A link holds each side of a robot's hinged lid from opening past 115 degrees, and this part guides the link's sliding end under the lid; 600 are needed a year. The slider is a 5.5 mm shoulder, 3 long, under an 8.5 mm head. Its axis lies 13.5 mm below the lid's underside and travels from 286 mm to 120 mm in front of the hinge axis, where it must stop dead. Across the robot, measured from its centreline, the link's inner face is at 89.2 mm, a gutter on the lid ends at 86, and the hatch's edge, which the part must pass, is at 104. A push on the open lid pulls the slider with 140 N at 16 degrees to the lid. The lid is 6 mm aluminium, and its top must stay unbroken.

A sliding contact in a gap 18 mm wide calls for thin, hard-wearing sheet: 304, 1.5 mm thick, folded to an angle 21 mm high with a 15.5 mm foot. It clears the hatch's straight edge by 1.5.

The slot is 5.8 mm wide, 0.3 over the shoulder. Its rear end is the stop, and 9.6 mm of metal stands behind it. There the pull gives 140 / (5.5 × 1.5) = 17 MPa. In front it runs 7 mm past the shut position, so only the rear end ever stops the slider.

Four M3 screws, two near each end of the foot, go into blind threads and leave the lid's top whole. A tab at each end of the upright leg stands 2 mm into a pocket of the lid and locates the rail. The part of the pull that points away from the lid bends the foot: 0.27 × 140 × 10.3 mm / 11.2 mm³ = 35 MPa, against 205.

The part in CadQuery (millimetres):

```python
"""Stay rail."""

import math
import cadquery as cq

LID_TOP = 274
LID_T = 6
HINGE_Y = 171
HINGE_AXIS_H = 5.2
LID_SWING = 115  # where the stays stop it
LEDGE_TOP = LID_TOP - LID_T
LEDGE_SCREW_YS = (-168, -75, 75, 168)
STAY_Y = LEDGE_SCREW_YS[2]
STAY_Z = 254.5
STAY_L = 190
STAY_PIN_D = 5.5
STAY_PLAY, STAY_OVERRUN = 0.3, 7  # round the shoulders, and ahead of the slider when the lid is shut
STAY_RAIL_W, STAY_RAIL_H, STAY_RAIL_T, STAY_RAIL_EDGE, STAY_RAIL_PITCH = 15.5, 21, 1.5, 4.5, 15
STAY_TAB_L = 6
STAY_TAB_H = 2
STAY_RELIEF = 2
CLEAR = {2: 2.4, 3: 3.4, 4: 4.5, 5: 5.5, 6: 6.6}  # clearance holes
SIDES = (-1, 1)


def slider_y(angle):
    """Where a stay's slider stands along the lid when that is so far open."""
    drop = LID_TOP + HINGE_AXIS_H - STAY_Z
    a = math.radians(angle)
    pivot_y = (STAY_Y - HINGE_Y) * math.cos(a) + drop * math.sin(a)
    pivot_z = (STAY_Y - HINGE_Y) * math.sin(a) - drop * math.cos(a)
    return HINGE_Y + pivot_y - math.sqrt(STAY_L ** 2 - (pivot_z + drop) ** 2)


STAY_SLOT_FRONT, STAY_SLOT_REAR = STAY_Y - STAY_L - STAY_OVERRUN, round(slider_y(LID_SWING))
STAY_SLOT_L = STAY_SLOT_REAR - STAY_SLOT_FRONT
STAY_FOOT_END = STAY_SLOT_L / 2 + STAY_RAIL_EDGE
STAY_TAB_Y = STAY_FOOT_END + STAY_RELIEF + STAY_TAB_L / 2
STAY_RAIL_HOLES = [(STAY_RAIL_W - STAY_RAIL_EDGE, s * (STAY_SLOT_L / 2 - k * STAY_RAIL_PITCH)) for s in SIDES for k in range(2)]


def stay_web():
    """The upright leg of a stay's rail, with its tabs and slot, from the rail's middle at the lid's underside."""
    root, near, far = -2 * STAY_RAIL_T - STAY_RELIEF, STAY_TAB_Y - STAY_TAB_L / 2, STAY_TAB_Y + STAY_TAB_L / 2
    slot_d = STAY_PIN_D + STAY_PLAY
    slot = (
        cq.Workplane("YZ")
        .center(0, STAY_Z - LEDGE_TOP)
        .slot2D(STAY_SLOT_L + slot_d, slot_d)
        .extrude(STAY_RAIL_T)
    )
    half = (
        cq.Workplane("YZ")
        .moveTo(0, -STAY_RAIL_H)
        .lineTo(far - 3, -STAY_RAIL_H)
        .tangentArcPoint((far, -STAY_RAIL_H + 3), relative=False)
        # tab, with its tip chamfered
        .lineTo(far, STAY_TAB_H - 0.5)
        .lineTo(far - 0.5, STAY_TAB_H)
        .lineTo(near + 0.5, STAY_TAB_H)
        .lineTo(near, STAY_TAB_H - 0.5)
        # relief between the tab and the foot
        .lineTo(near, root + 0.5)
        .tangentArcPoint((near - 0.5, root), relative=False)
        .lineTo(STAY_FOOT_END + 0.5, root)
        .tangentArcPoint((STAY_FOOT_END, root + 0.5), relative=False)
        .lineTo(STAY_FOOT_END, -2 * STAY_RAIL_T)
        .lineTo(0, -2 * STAY_RAIL_T)
        .close()
        .extrude(STAY_RAIL_T)
    )
    return half.union(half.mirror("XZ")).cut(slot)


# the foot and its bend, down to where it runs into the web
foot = (
    cq.Workplane("XZ", origin=(0, STAY_FOOT_END, 0))
    .moveTo(STAY_RAIL_W, 0)
    .lineTo(2 * STAY_RAIL_T, 0)
    .tangentArcPoint((0, -2 * STAY_RAIL_T), relative=False)
    .lineTo(0, -3 * STAY_RAIL_T)
    .lineTo(STAY_RAIL_T, -3 * STAY_RAIL_T)
    .lineTo(STAY_RAIL_T, -2 * STAY_RAIL_T)
    .tangentArcPoint((2 * STAY_RAIL_T, -STAY_RAIL_T), relative=False)
    .lineTo(STAY_RAIL_W, -STAY_RAIL_T)
    .close()
    .extrude(2 * STAY_FOOT_END)
    .edges("|Z and >X")
    .fillet(3)
)

holes = (
    cq.Workplane("XY")
    .pushPoints(STAY_RAIL_HOLES)
    .circle(CLEAR[3] / 2)
    .extrude(-STAY_RAIL_T)
)

result = stay_web().union(foot).cut(holes)
```
